- Sits on a geared motor's shaft and pulls the chain that drives one track of a robot.
- Datum: the gearhead's front face; positions run along the shaft.
- Shaft: 14 mm, ending at 26, with a 5 × 5 × 22 key whose top stands 9 mm from the axis. A collar on the gearhead reaches to 3.
- A mounting plate surrounds the shaft up to 10, with a 50 mm hole.
- Chain: ISO 606 06B-1, pitch 9.525 mm, rollers 6.35 mm, plates 8.2 mm high, middle plane at 19. It turns a sprocket of 22 teeth at half speed.
- A wall begins at 28.
- Peak torque 27.5 N·m, both ways. The gearhead allows 2 kN of side load.
- Sealed, greased room.
- Yearly need: 120.

Half speed from 22 teeth means 11 teeth, on a pitch radius of 16.9 mm. The chain pulls 27.5 / 0.0169 = 1.63 kN, within the gearhead's 2 kN.

So small a sprocket leaves little room for a hub. Between two rollers, the chain's plates come within 12.1 mm of the axis, so the hub is 22 mm across. Only 1.4 mm then remains over the corners of the keyway. This is the thin spot, and it is why the part is hardened 42CrMo4. The key presses with about 125 MPa.

The hub starts at 3.5, just clear of the gearhead's collar, and gives the key its length. An M4 set screw at 12.5, a quarter turn from the key, stops the sprocket from creeping. There it clears the mounting plate. The part is turned, its teeth are milled, and its bore is ground after hardening.

The model, in build123d:

```python
"""Motor sprocket. z runs out along the shaft; the gearhead's front face, the brief's datum, lies at z = 79."""

import math
from build123d import *

SPIGOT_Y = 109
CHAIN_Y, PITCH, CHAIN_ROLLER, SPROCKET_T = 98, 9.525, 6.35, 5.3  # ISO 606, 06B-1
MOTOR_SPROCKET = 11
MOTOR_SPROCKET_D = 37.5
MOTOR_HUB_D = 22
SPROCKET_PLAY = 0.04
MOTOR_FACE_Y = 79
MOTOR_SHAFT = 14
MOTOR_SET_Y = 91.5
MOTOR_KEY = (5, 5, 22)
MOTOR_KEYWAY = MOTOR_SHAFT / 2 + 2.3
MOTOR_HUB_Y = MOTOR_FACE_Y + 3.5
DOWN = (Align.CENTER, Align.CENTER, Align.MAX)
CUT = Mode.SUBTRACT


def spot(x, y, z, way=(0, 0, 1)):
    """A screw's or hole's place: on the face, its z pointing out of the material."""
    return Plane((x, y, z), z_dir=way).location


def drill(places, d, depth):
    with Locations(*places):
        Cylinder(d / 2, depth, align=DOWN, mode=CUT)


def half_section(*corners):
    """The section to revolve about z, from corners (r, z) or (r, z, chamfer)."""
    points = []
    for k, corner in enumerate(corners):
        here = Vector(corner[:2])
        beside = [Vector(corners[j % len(corners)][:2]) for j in (k - 1, k + 1)]
        points += [here + (p - here).normalized() * corner[2] for p in beside] if len(corner) > 2 else [here]
    with BuildSketch(Plane.XZ) as section:
        Polygon(*points, align=None)
    return section.sketch


def panel(u0, u1, v0, v1, radius=0, on=Plane.XY):
    with BuildSketch(on) as outline, Locations(((u0 + u1) / 2, (v0 + v1) / 2)):
        RectangleRounded(u1 - u0, v1 - v0, radius) if radius else Rectangle(u1 - u0, v1 - v0)
    return outline.sketch


def keyway(width, reach, z0, z1):
    """A broached keyway in a bore, toward +x."""
    extrude(panel(0, reach, -width / 2, width / 2, on=Plane.XY.offset(z0)), z1 - z0, mode=CUT)


def sprocket_r(teeth):
    return PITCH / 2 / math.sin(math.pi / teeth)


def sprocket(teeth, outside, bore, hub_d, hub):
    """Teeth to ISO 606 for a 06B-1 chain, bevelled to lead it in; the hub ends at that height."""
    r, bore, way = outside / 2, (bore + SPROCKET_PLAY) / 2, 1 if hub > CHAIN_Y else -1
    near, far = CHAIN_Y + way * SPROCKET_T / 2, CHAIN_Y - way * SPROCKET_T / 2
    with BuildPart() as wheel:
        revolve(half_section((bore, far, 0.5), (r - 3, far), (r, far + way * 0.8), (r, near - way * 0.8), (r - 3, near), (hub_d / 2, near), (hub_d / 2, hub, 0.5), (bore, hub, 0.5)), Axis.Z)
        with BuildSketch(Plane.XY.offset(CHAIN_Y)), PolarLocations(sprocket_r(teeth), teeth):
            Circle(CHAIN_ROLLER / 2 + 0.1)
            Polygon((-1.3, -2.95), (3, -5), (3, 5), (-1.3, 2.95), align=None)
        extrude(amount=SPROCKET_T / 2, both=True, mode=CUT)
    return wheel.part


with BuildPart() as wheel:
    add(sprocket(MOTOR_SPROCKET, MOTOR_SPROCKET_D, MOTOR_SHAFT, MOTOR_HUB_D, MOTOR_HUB_Y))
    keyway(MOTOR_KEY[0], MOTOR_KEYWAY, MOTOR_FACE_Y, SPIGOT_Y)
    drill([spot(0, -MOTOR_HUB_D / 2, MOTOR_SET_Y, (0, -1, 0))], 4, MOTOR_HUB_D / 2)

result = wheel.part
```
